- This disc closes a 34 mm throat in a vacuum line and carries the sealing ring. Offsets run from the stem's axis, along the disc's own axis.
- Seat: sphere, radius 20, centred on the stem's axis. All metal stays 0.3 clear of it.
- Ring: FKM 30 × 4, cord 3.93 once stretched, centred at offset 6.06 on a 35.2 circle; squeeze 10 to 18%, even across the groove. It must not be dragged out.
- Clamp plate: bore 10, from offset 2 to 3.3, between disc and stem; centred by the disc. It forms the groove's rear wall, ending in a lip 37.9 across at 4.6.
- Fastening to the stem: two vented M3 screws, 8 either side of centre, tips at offset 7. No thread may break through to the front.
- 1 bar from either side, 112 N.
- Mildly corrosive gas, no trapped air, −30 to 150 °C; 1,500 a year.

Everything that positions the ring is round, so boss, groove floor and lip are turned from 304 bar in one chucking. The screw holes are drilled and tapped afterwards.

For 15% squeeze the groove's floor must lie 20 − 0.85 × 3.93 = 16.66 mm from the seat's centre. It slopes at 19°, parallel to the seat there, so the squeeze stays even if the ring shifts. The front lip is 35.6 mm across. It leaves a mouth of 3.66 mm to the plate's lip, narrower than the cord, and clears the seat by 0.35 mm. Beyond it the face tapers to 32.6 mm as the sphere closes in.

A 9.95 mm boss centres the plate. It is 1.1 mm high in a 1.3 mm plate, so it can't touch the stem and the screws clamp the plate itself. The 7.5 mm thickness leaves 1.3 mm in front of the 6.2 mm deep holes. A 1.5 mm hole vents the groove's front corner.

The model, in OpenSCAD:

```openscad
// Disc. z = 0 is its back, 3.3 from the stem's axis, and z runs towards its front.

$fn = 96;

PLAY = 0.05;  // running and slip fits, taken off the shaft
EDGE = 0.3;  // broken edges
LIP_BREAK = 0.15;  // broken edges of O-ring grooves
TAP_DRILL = 2.5;  // M3
SEAT_D = 40;  // a sphere about the stem's axis, which runs out into the rear port
CORD = 3.93;
SQUEEZE = 0.15;  // a ring that slides takes 10 to 18%
TILT = 19;  // slope of the seat at the ring, and of the groove's floor, so the squeeze holds across the groove
FLOOR_R = SEAT_D / 2 - (1 - SQUEEZE) * CORD;  // from the seat's centre
RING_X = (FLOOR_R + CORD / 2) * sin(TILT);
BED_X = 2;  // the clamp plate's back, from the stem's axis
PLATE_T = 1.3;
PLATE_BORE = 10;
DISC_X = BED_X + PLATE_T;
DISC_T = 7.5;
BOSS_D = PLATE_BORE - PLAY;  // centres the plate
BOSS_H = 1.1;
WALL_Z = RING_X + CORD / 2 - DISC_X;  // the groove's front wall

// Diameter of the groove's floor at height z.
function floor_d(z) = 2 * (FLOOR_R - (DISC_X + z) * sin(TILT)) / cos(TILT);

HEEL_D = floor_d(0);  // ends of its floor
ROOT_D = floor_d(WALL_Z);
ROOT_R = 0.4;  // between floor and wall
LIP_D = 35.6;  // the front lip falls away with the seat
FACE_D = 32.6;
BLEED_D = 1.5;  // vents the groove's front corner; a hole in the clamp plate vents the rear one
BLEED_DEPTH = 3;
SCREW_M = 3;
SCREW_SPAN = 16;
SCREW_TAP = 5.4;
SCREW_DRILL = 6.2;
SCREW_Z = [-SCREW_SPAN / 2, SCREW_SPAN / 2];

eps = 0.01;

module section() {
    steps = 12;
    root_x = ROOT_D / 2 + ROOT_R / tan((90 - TILT) / 2);  // centre of the root's arc
    root = [for (i = [0 : steps])
        let (a = 180 + TILT - i * (90 + TILT) / steps)
        [root_x + ROOT_R * cos(a), WALL_Z - ROOT_R + ROOT_R * sin(a)]];

    polygon(concat(
        [
            [0, -BOSS_H],
            [BOSS_D / 2 - LIP_BREAK, -BOSS_H],
            [BOSS_D / 2, -BOSS_H + LIP_BREAK],
            [BOSS_D / 2, 0],
            [HEEL_D / 2 - LIP_BREAK, 0],
            [HEEL_D / 2 - LIP_BREAK * sin(TILT), LIP_BREAK * cos(TILT)]
        ],
        root,
        [
            [LIP_D / 2 - LIP_BREAK, WALL_Z],
            [LIP_D / 2, WALL_Z + LIP_BREAK],
            [LIP_D / 2, WALL_Z + EDGE],
            [FACE_D / 2, DISC_T],
            [0, DISC_T]
        ]
    ));
}

module screw_hole() {
    translate([0, 0, -eps])
        cylinder(d = SCREW_M, h = SCREW_TAP + eps);
    cylinder(d = TAP_DRILL, h = SCREW_DRILL);
}

module disc() {
    difference() {
        rotate_extrude()
            section();
        for (y = SCREW_Z)
            translate([0, y, 0])
                screw_hole();
        translate([ROOT_D / 2, 0, DISC_T - BLEED_DEPTH])
            cylinder(d = BLEED_D, h = BLEED_DEPTH + eps);
    }
}

disc();
```
